A servo motor's wound stator needs a body that joins its two end brackets and takes away its heat. Measure from the front joint face, rearward.

- Length between joint faces 79; outline within 130 square.
- Front bracket: register 118.97 across, 4 long. Rear bracket: 119.97 across, 4 long, then a nose 118.97 across that ends 6 from the joint face. Both carry O-rings.
- Bracket screws: M5 on a 136 circle at 30° and every 90°, anticlockwise from the right as seen from the rear, entering up to 9.5 mm at each end.
- Stator stack: steel, 120.09 across, from 10.5 to 72.5. It has a keyway 5.05 wide and 3.3 deep along its underside.
- Four M8 heads, 13 across, and their straight key pass the corners on a 145 circle at 45°.
- The stack's torque peaks at 42 N m. The body may reach 100 °C.
- Coolant spray outside; 12,000 a year.

One section serves the whole length, so I extrude it in 6063-T6, saw it and bore it through in one chucking. That keeps both registers in line.

The bore is 120 from the rear and 119 in front, and the step between them stops the stack. The stack is shrunk in with 0.09 mm of grip. Aluminium outgrows steel, and this grip is gone near 85 °C, so it can't be trusted with the torque. Two holes reamed through the underside, 22 and 62 mm from the front, take 5 x 8 pins that reach 3 mm into the keyway. They are pressed in flush, sealed against the coolant and painted over. Each carries 42 / (2 x 0.0585) = 359 N. This acts 4 mm from the middle of the 5 mm wall, so the hole's inner edge sees about 83 MPa, which 6063-T6 bears.

The corners are hollowed to a 13 mm radius, which clears a centred M8 head by 0.5 mm. Grooves run along all four sides and leave at least 4.4 mm round the bore. The M5 threads are 12 deep. The outside is painted.

The part in CadQuery (millimetres):

```python
"""Frame. z = 0 is the front joint face, Z runs rearward and Y is up.

FRAME_Z, STATOR_Z and STATOR_PIN_ZS count from the motor's mounting face, 18 mm in front of that joint face.
"""

import math
import cadquery as cq

FLANGE = 130
FRAME_Z = 18
FRAME_L = 79
LEAD_IN = 0.5
THREADS = {2: (0.4, 1.6), 2.5: (0.45, 2.05), 3: (0.5, 2.5), 4: (0.7, 3.3), 5: (0.8, 4.2)}  # pitch, tap drill
RELIEF, RELIEF_R, EDGE_R = 42.5, 13, 1  # corner reliefs that let a key reach the mounting bolts
SIDE_GROOVE, SIDE_GROOVE_W, SIDE_GROOVE_DEPTH, SIDE_GROOVE_SLOPE = 26, 8, 4.5, 1
TOP_GROOVE, TOP_GROOVE_PITCH, TOP_GROOVE_W = 10.3, 5.5, 3.6
TOP_GROOVE_DEPTHS = (1, 2.2, 3.6, 5.4)  # repeated on the underside
BOLT_PCD, BOLT_ANGLE, BOLT_TAP = 136, 30, 12
FRONT_REGISTER_D = 119
STATOR_Z = 28.5
STATOR_D = 120
STATOR_PIN_D, STATOR_PIN_L, STATOR_PIN_GRIP, STATOR_PIN_ZS, STATOR_KEY_ANGLE = 5, 8, 0.02, (40, 80), 270


def polar(radius, angle):
    return radius * math.cos(math.radians(angle)), radius * math.sin(math.radians(angle))


def turned_by(point, angle):
    x, y = polar(1, angle)
    return point[0] * x - point[1] * y, point[0] * y + point[1] * x, *point[2:]


def circle_of(diameter, angle, count=4):
    """Places on a pitch circle."""
    return [polar(diameter / 2, angle + 360 * k / count) for k in range(count)]


def outline(points):
    """A wire through corners (x, y, radius)."""
    face = cq.Face.makeFromWires(cq.Wire.makePolygon([cq.Vector(x, y, 0) for x, y, _ in points], close=True))
    for radius in sorted({p[2] for p in points}):
        spots = [cq.Vector(x, y, 0) for x, y, r in points if r == radius]
        corners = [v for v in face.Vertices() if any((v.Center() - s).Length < 1e-4 for s in spots)]
        face = face.fillet2D(radius, corners)
    return face.outerWire()


def revolved(points):
    """Half a section through the axis, as (radius, z), revolved."""
    return cq.Workplane("XZ").polyline(points).close().revolve(360, (0, 0, 0), (0, 1, 0))


def drill_depth(size, tap_depth):
    return tap_depth + 1.5 * THREADS[size][0] + 0.1


def tapped_hole(size, depth):
    """A blind tapped hole along -Z, with the tap drill's run-out and point."""
    r, end = THREADS[size][1] / 2, drill_depth(size, depth)
    return revolved([(0, 0), (size / 2, 0), (size / 2, -depth), (r, -depth), (r, -end), (0, -end - 0.6 * r)])


def relief_corner():
    """One corner relief of the body section, as corners in turn."""
    half = FLANGE / 2
    return [(half, RELIEF, EDGE_R), (RELIEF, RELIEF, RELIEF_R), (RELIEF, half, EDGE_R)]


BOLTS = circle_of(BOLT_PCD, BOLT_ANGLE)


def frame_outline():
    """The extruded section, anticlockwise: two grooves in each side, eight in the top and the bottom."""
    half, side, top = FLANGE / 2, [], []
    for y in (-SIDE_GROOVE, SIDE_GROOVE):
        mouth, floor = SIDE_GROOVE_W / 2, SIDE_GROOVE_W / 2 - SIDE_GROOVE_SLOPE
        side += [(half, y - mouth, 0.5), (half - SIDE_GROOVE_DEPTH, y - floor, 0.8),
                 (half - SIDE_GROOVE_DEPTH, y + floor, 0.8), (half, y + mouth, 0.5)]
    grooves = [(way * (TOP_GROOVE + k * TOP_GROOVE_PITCH), depth) for way in (1, -1) for k, depth in enumerate(TOP_GROOVE_DEPTHS)]
    for x, depth in sorted(grooves, reverse=True):
        mouth, floor = TOP_GROOVE_W / 2, TOP_GROOVE_W / 2 - 0.3
        top += [(x + mouth, half, 0.4), (x + floor, half - depth, 0.5), (x - floor, half - depth, 0.5), (x - mouth, half, 0.4)]
    one_half = side + relief_corner() + top + [turned_by(p, 90) for p in relief_corner()]
    return one_half + [turned_by(p, 180) for p in one_half]


FRAME_BORE_PROFILE = [(STATOR_D / 2 + LEAD_IN, FRAME_L), (STATOR_D / 2, FRAME_L - LEAD_IN),
                      (STATOR_D / 2, STATOR_Z - FRAME_Z), (FRONT_REGISTER_D / 2, STATOR_Z - FRAME_Z)]
FRAME_MOUTH_PROFILE = [(FRONT_REGISTER_D / 2 + LEAD_IN, 0), (FRONT_REGISTER_D / 2, LEAD_IN)]
STATOR_PIN_SEATS = cq.Plane(origin=(*polar(FLANGE / 2, STATOR_KEY_ANGLE), 0), xDir=(0, 0, 1),
                            normal=(*polar(1, STATOR_KEY_ANGLE), 0))

frame = cq.Workplane("XY").add(outline(frame_outline())).toPending().extrude(FRAME_L)
frame = frame.cut(revolved([(0, FRAME_L), *FRAME_BORE_PROFILE, *FRAME_MOUTH_PROFILE[::-1], (0, 0)]))

rear_hole = tapped_hole(5, BOLT_TAP)
front_hole = rear_hole.rotate((0, 0, 0), (1, 0, 0), 180)
for x, y in BOLTS:
    frame = frame.cut(rear_hole.translate((x, y, FRAME_L))).cut(front_hole.translate((x, y, 0)))

# Reamed holes in the underside for the stator's key pins
frame = (
    frame.copyWorkplane(cq.Workplane(STATOR_PIN_SEATS))
    .pushPoints([(z - FRAME_Z, 0) for z in STATOR_PIN_ZS])
    .cskHole(STATOR_PIN_D - STATOR_PIN_GRIP, STATOR_PIN_D + 0.6, 90, STATOR_PIN_L)
)

result = frame
```
